Design the plate that joins the four arms of a small racing quadcopter and carries its boards. Take the middle of the four motors as datum, with y toward the tail.

- Arms lie on top, each held by two M3 bolts at (±22.0, ±40.9) and (±15.0, ±34.8) mm. They are 12 mm wide at the outer bolt.
- Boards stand on a 30.5 mm square of M3 screws or a 20 mm square of M2, both centred at y = 9.8.
- A battery is strapped underneath; the strap wraps round the plate near the middle and must not wander.
- An antenna socket with 1/4-36 thread mounts on the right side (-x), near y = -16.

Each motor, at (±68.3, ±81.1), lifts with 14 N. We want a strength factor of 2. It flies outdoors and crashes. We need 3,000 a year, and sheet cost matters more than the last bit of stiffness.

Two motors together bend the middle of the plate with 28 N at about 81 mm, some 2,270 N mm, so the waist decides the thickness. I rout it from 3 mm phenolic laminate, which is cheap and needs no tool of its own. The waist is 38 mm wide. Across the front M2 holes 33.6 mm remains, which gives 45 MPa against a strength of about 130 MPa. I cut no lightening holes there.

Four fingers, 10.6 mm wide at their tips, run out under the arms and end 4.2 mm beyond the outer bolts. The ends between them are concave, which removes material that carries little. The straight flanks between the stack holes guide the strap. Radii of 10 mm lead the flanks into the fingers, except at the antenna socket.

The antenna socket gets a ring tab of 6.5 mm radius with a 6.5 mm hole, leaving 3.25 mm of wall. On the left, the flank swells slightly round the front stack hole.

CAD program (CadQuery, mm):

```python
"""Centre plate. The waist carries the thrust of all four arms, so it has no lightening holes"""

import math
import cadquery as cq

DIAGONAL = 212
DIAGONAL_ANGLE = 40.1  # of a motor's diagonal from the long axis
ARM_ANGLE = 49  # of an arm from the long axis
OVERHANG = 61.3  # motor axis to outer bolt
BOLT_PITCH = 9.3
M3_CLEAR = 3.2
CORNERS = [(1, -1), (-1, -1), (-1, 1), (1, 1)]  # front left, front right, rear right, rear left
SIDES = (1, -1)


def on_arm(inward, across=0.0):
    """A point of the rear left arm, so far inward from its motor axis and so far toward the tail side."""
    d, a = math.radians(DIAGONAL_ANGLE), math.radians(ARM_ANGLE)
    return (DIAGONAL / 2 * math.sin(d) - inward * math.sin(a) - across * math.cos(a),
            DIAGONAL / 2 * math.cos(d) - inward * math.cos(a) + across * math.sin(a))


OUTER_X, OUTER_Y = on_arm(OVERHANG)
INNER_X, INNER_Y = on_arm(OVERHANG + BOLT_PITCH)
PLATE_T = 3
PLATE_W = 38
FLANK_L = 33  # the straight part of each side
FLANK_R = 10
FINGER_W = 10.6
FINGER_PAST = 4.2  # beyond the outer bolt
FINGER_R = 0.8
PLATE_END_Y = 39.6  # middle of the concave ends
TAB_AT = (-24.6, -16.3)
TAB_R = 6.5
TAB_HOLE_D = 6.5  # takes an SMA bulkhead socket, 1/4-36
TAB_BLENDS = (2.5, 1.5)  # behind, in front
POST_PAD_R = 4.4  # the flank swells round the front stack hole
STACK = 30.5  # flight controller pattern 30.5 x 30.5, M3
STACK_Y = 9.8
SMALL_STACK = 20  # flight controller pattern 20 x 20, M2
M2_CLEAR = 2.2


def nearest(body, *points):
    edges = body.edges("|Z")
    return body.newObject([
        edges.edges(cq.selectors.NearestToPointSelector((*point, PLATE_T / 2))).val() for point in points
    ])


side_corner, end_corner = (on_arm(OVERHANG - FINGER_PAST, way * FINGER_W / 2) for way in (-1, 1))
flank_end = (PLATE_W / 2, FLANK_L / 2)
front_post = (STACK / 2, STACK_Y - STACK / 2)

quarter = [end_corner, side_corner, flank_end]
left = quarter + [(x, -y) for x, y in reversed(quarter)]
right = [(-x, y) for x, y in reversed(left)]
plate = (
    cq.Workplane("XY")
    .polyline(left)
    .threePointArc((0, -PLATE_END_Y), right[0])
    .polyline(right[1:], includeCurrent=True)
    .threePointArc((0, PLATE_END_Y), left[0])
    .close()
    .extrude(PLATE_T)
)
plate = nearest(plate, *[(a * x, b * y) for a, b in CORNERS for x, y in (side_corner, end_corner)]).fillet(FINGER_R)
plate = nearest(
    plate, *[(a * flank_end[0], b * flank_end[1]) for a, b in CORNERS if (a, b) != (-1, -1)]
).fillet(FLANK_R)

# Ring tab on the right side, and the swell round the left front stack hole
for (x, y), radius in ((TAB_AT, TAB_R), (front_post, POST_PAD_R)):
    plate = plate.union(
        cq.Workplane("XY")
        .center(x / 2, y)
        .slot2D(abs(x) + 2 * radius, 2 * radius)
        .extrude(PLATE_T)
    )
for way, radius in zip(SIDES, TAB_BLENDS):
    plate = nearest(plate, (-PLATE_W / 2, TAB_AT[1] + way * TAB_R)).fillet(radius)
plate = nearest(plate, *[(PLATE_W / 2, front_post[1] + way * POST_PAD_R) for way in SIDES]).fillet(POST_PAD_R)

result = (
    plate
    .rarray(2 * OUTER_X, 2 * OUTER_Y, 2, 2).circle(M3_CLEAR / 2).cutThruAll()
    .rarray(2 * INNER_X, 2 * INNER_Y, 2, 2).circle(M3_CLEAR / 2).cutThruAll()
    .pushPoints([TAB_AT]).circle(TAB_HOLE_D / 2).cutThruAll()
    .center(0, STACK_Y)
    .rarray(STACK, STACK, 2, 2).circle(M3_CLEAR / 2).cutThruAll()
    .rarray(SMALL_STACK, SMALL_STACK, 2, 2).circle(M2_CLEAR / 2).cutThruAll()
)
```
